We need a colour accent for the right flank of a toy robot's chest, 200,000 a year. Indoor use; children will pick at its edges.

Datum: the chest's front-to-back seam plane. x runs from the robot's middle, negative to its right; heights are from the floor.

It lies on the chest front, a 2 mm shell. The skin's half width and its depth ahead of the seam are 27.5 and 22.5 at height 164, 32 and 26 at 172, and 35 and 29 at 180, rounding back to the seam at the flank. The shell has one 2.75 mm hole, square to the seam plane, at x −24, height 168.5.

Stay ahead of the seam, above height 163 and outside x −12.5. Other trims begin above the line from (−15.5, 170) to (−27, 175.5), and above 177 further out.

The accent is ABS, moulded in its colour, so a scratch shows no other shade. It is a plate 1.1 mm thick that follows the chest's skin at a gap of 0.1, which lets it sit down in spite of small errors in either surface and leaves little edge for a fingernail.

The shell offers one hole, so there is one peg, about 2.6 mm thick. It passes through the 2 mm wall, and a hot tool spreads its end into a 3.8 mm head, which overlaps the hole by 0.5 all round. One peg is enough because the plate wraps round the flank: the curve keeps it from turning.

The outline runs from the belly to 0.5 mm short of the seam and stays more than 1 mm clear of the trims above. Its corners have a radius of 0.5, and its edges lean by 1° to leave the mould.

The part in CadQuery (millimetres):

```python
"""Right rib trim, drawn with the chest's seam plane on XY: Y is the height from the floor, and Z runs ahead of the seam."""

import math
import cadquery as cq


def arch(*half):
    """A symmetric half section, from its corners between the seam and the middle."""
    return (*half, *((1 - x, z) for x, z in reversed(half) if x != 0.5))


def polar(centre, radius, angle):
    return centre[0] + radius * math.cos(math.radians(angle)), centre[1] + radius * math.sin(math.radians(angle))


WALL = 2
DRAFT, BOSS_DRAFT = 1, 0.6
LAID_ON = 0.1  # gap under a trim
PEG, STAKE = 2.6, 0.6  # a peg, and the rim of its staked head
CHEST = (
    (158, -24, 24, 18.5, 18.5), (164, -27.5, 27.5, 22.5, 22), (172, -32, 32, 26, 24), (180, -35, 35, 29, 25.5), (187, -36, 36, 31, 26), (191, -35.2, 35.2, 31, 26),
    (200, -32.3, 32.3, 28.5, 25.5), (208, -29.7, 29.7, 25, 24), (214, -27.7, 27.7, 20, 21), (218, -25, 25, 12, 16), (220.5, -21, 21, 5, 9))
SHAPE = arch((0, 0), (0.01, 0.42), (0.1, 0.8), (0.3, 0.97), (0.5, 1))
BLEND = 0.3
RIB_TRIM = ((13.8, 164), (17, 169), (28, 174.3), (38, 176.5), (38, 164))
RIB_PEG = (24, 168.5)


def slope(degrees):
    return math.tan(math.radians(degrees))


def outline(points, z, r, grow):
    """A polygon at height z, moved outward by grow, with corners of radius r."""
    corners = [cq.Vector(x, y, z) for x, y in points]
    if sum(a.cross(b).z for a, b in zip(corners, corners[1:] + corners[:1])) < 0:
        corners.reverse()
    arcs = []
    for before, at, after in zip(corners[-1:] + corners[:-1], corners, corners[1:] + corners[:1]):
        into, away = (at - before).normalized(), (after - at).normalized()
        turn = math.atan2(into.cross(away).z, into.dot(away))
        out = cq.Vector(into.y + away.y, -into.x - away.x, 0).normalized()
        tip, half = at + out * (grow / math.cos(turn / 2)), abs(turn) / 2
        bulge = out * math.copysign(r / math.cos(half) - r, -turn)
        arcs.append((tip - into * (r * math.tan(half)), tip + bulge, tip + away * (r * math.tan(half))))
    edges = []
    for arc, following in zip(arcs, arcs[1:] + arcs[:1]):
        edges.append(cq.Edge.makeThreePointArc(*arc))
        edges.append(cq.Edge.makeLine(arc[-1], following[0]))
    return cq.Wire.assembleEdges(edges)


def prism(points, z0, z1, r, grow=0):
    """A polygon drawn from z0 to z1; it narrows on the way by the draft."""
    return cq.Solid.makeLoft([outline(points, z0, r, grow), outline(points, z1, r, grow - abs(z1 - z0) * slope(DRAFT))], True)


def profile(rows):
    """Close rows on smooth curves that pass through the given ones without overshooting them."""
    given = [(y, -x0, x1, above, below) for y, x0, x1, above, below in rows]
    steps = [math.hypot(b[0] - a[0], max(abs(v - u) for u, v in zip(a[1:], b[1:]))) for a, b in zip(rows, rows[1:])]
    rates = [[(v - u) / h for u, v in zip(a, b)] for a, b, h in zip(given, given[1:], steps)]
    slopes = [rates[0], *([2 * p * q / (p + q) if p * q > 0 else 0 for p, q in zip(a, b)] for a, b in zip(rates, rates[1:])), rates[-1]]
    fine = []
    for k, h in enumerate(steps):
        for t in (i / 40 for i in range(40)):
            fine.append([(1 + 2 * t) * (1 - t) ** 2 * a + t * (1 - t) ** 2 * h * p + t * t * (3 - 2 * t) * b + t * t * (t - 1) * h * q
                         for a, b, p, q in zip(given[k], given[k + 1], slopes[k], slopes[k + 1])])
    return [*fine, list(given[-1])]


def between(table, keys, key):
    k = next((k for k in range(1, len(keys) - 1) if keys[k] > key), len(keys) - 1)
    share = min(max((key - keys[k - 1]) / (keys[k] - keys[k - 1]), 0), 1)
    return [a + (b - a) * share for a, b in zip(table[k - 1], table[k])]


def sunk(depth):
    """Evenly spaced rows of the surface that lies depth under the chest's skin (above it, if negative)."""
    fine = profile(CHEST)
    heights, rows = [r[0] for r in fine], []
    low, high = heights[0] + depth, heights[-1] - depth
    for y in (low + (high - low) * k / 200 for k in range(201)):
        near = [[v - depth * math.cos(a) for v in between(fine, heights, y + depth * math.sin(a))[1:]] for a in (k * math.pi / 30 for k in range(-15, 16))]
        rows.append([y, *((min if depth > 0 else max)(column) for column in zip(*near))])
    run = [0]
    for a, b in zip(rows, rows[1:]):
        run.append(run[-1] + math.dist(a, b))
    count = min(max(round(run[-1] / 4), 14), 22)
    return [between(rows, run, run[-1] * k / count) for k in range(count + 1)]


def smooth(poles):
    """The even cubic spline that is drawn by the given poles."""
    knots = [
        poles[0],
        poles[1] * (1 / 4) + poles[2] * (7 / 12) + poles[3] * (1 / 6),
        *((a + b * 4 + c) * (1 / 6) for a, b, c in zip(poles[2:-4], poles[3:-3], poles[4:-2])),
        poles[-4] * (1 / 6) + poles[-3] * (7 / 12) + poles[-2] * (1 / 4),
        poles[-1],
    ]
    ends = [(poles[1] - poles[0]) * 3, (poles[-1] - poles[-2]) * 3]
    return cq.Edge.makeSpline(knots, tangents=ends, parameters=[float(k) for k in range(len(knots))], scale=False)


def half_section(row, lean, past):
    """The curve of the chest's front half at one row; it starts and ends that far past the seam."""
    y, left, right, high = row[:4]
    corners = [cq.Vector(-left + (left + right) * x, y + lean * high * z, high * z) for x, z in SHAPE]
    first, last = (a + (a - b) * (past / b.z) for a, b in (corners[:2], corners[:-3:-1]))
    poles = [first, *(at + (near - at) * BLEND for a, at, b in zip(corners, corners[1:], corners[2:]) for near in (a, at, b)), last]
    return smooth(poles)


def leans(rows):
    return [slope(DRAFT) * (1 - 2 * (row[0] - rows[0][0]) / (rows[-1][0] - rows[0][0])) for row in rows]


def hull(depth=0):
    """The front half of the chest, standing on +Z and running a little past the seam; its ends lean by the draft."""
    rows = sunk(depth)
    curves = [half_section(row, lean, 2 + depth / 3 + abs(rows[0][0]) / 200) for row, lean in zip(rows, leans(rows))]
    return cq.Solid.makeLoft([cq.Wire.assembleEdges([curve, cq.Edge.makeLine(curve.endPoint(), curve.startPoint())]) for curve in curves])


def height(solid, at):
    """How high a solid stands above a point of the seam."""
    line = cq.Edge.makeLine(cq.Vector(*at, 0), cq.Vector(*at, 100))
    return max(vertex.Z for vertex in line.intersect(solid).Vertices())


def peg(at, staked, d=PEG):
    """The peg under a trim; it passes through the shell's wall, and a hot tip spreads its end into a head."""
    room, rim = hull(WALL + 0.03), d / 2 + STAKE
    end = min(height(room, polar(at, rim, a)) for a in range(0, 360, 45)) - 0.7
    spare = 0 if staked else (height(room, at) - end) * ((2 * rim / d) ** 2 - 1)
    foot, high = end - spare, 45 - end + spare
    radius = (d - 0.05) / 2 - spare * slope(BOSS_DRAFT)
    shank = cq.Workplane(obj=cq.Solid.makeCone(radius, radius + high * slope(BOSS_DRAFT), high, cq.Vector(*at, foot)))
    if not staked:
        return shank
    head = cq.Workplane("XY", origin=(*at, end)).circle(rim).extrude(45 - end).intersect(room)
    return shank.union(head)


def trim(points, high, at, staked, r=0.5):
    """A coloured plate that lies on the chest and is held by a peg."""
    under = cq.Workplane(obj=hull(-LAID_ON)).cut(peg(at, staked))
    return cq.Workplane(obj=hull(-high)).intersect(prism(points, 0.5, 40, r, grow=0.3)).cut(under)


def make_left_rib_trim(staked=True):
    return trim(RIB_TRIM, 1.2, RIB_PEG, staked)


staked = True

result = make_left_rib_trim(staked).mirror("YZ")
```
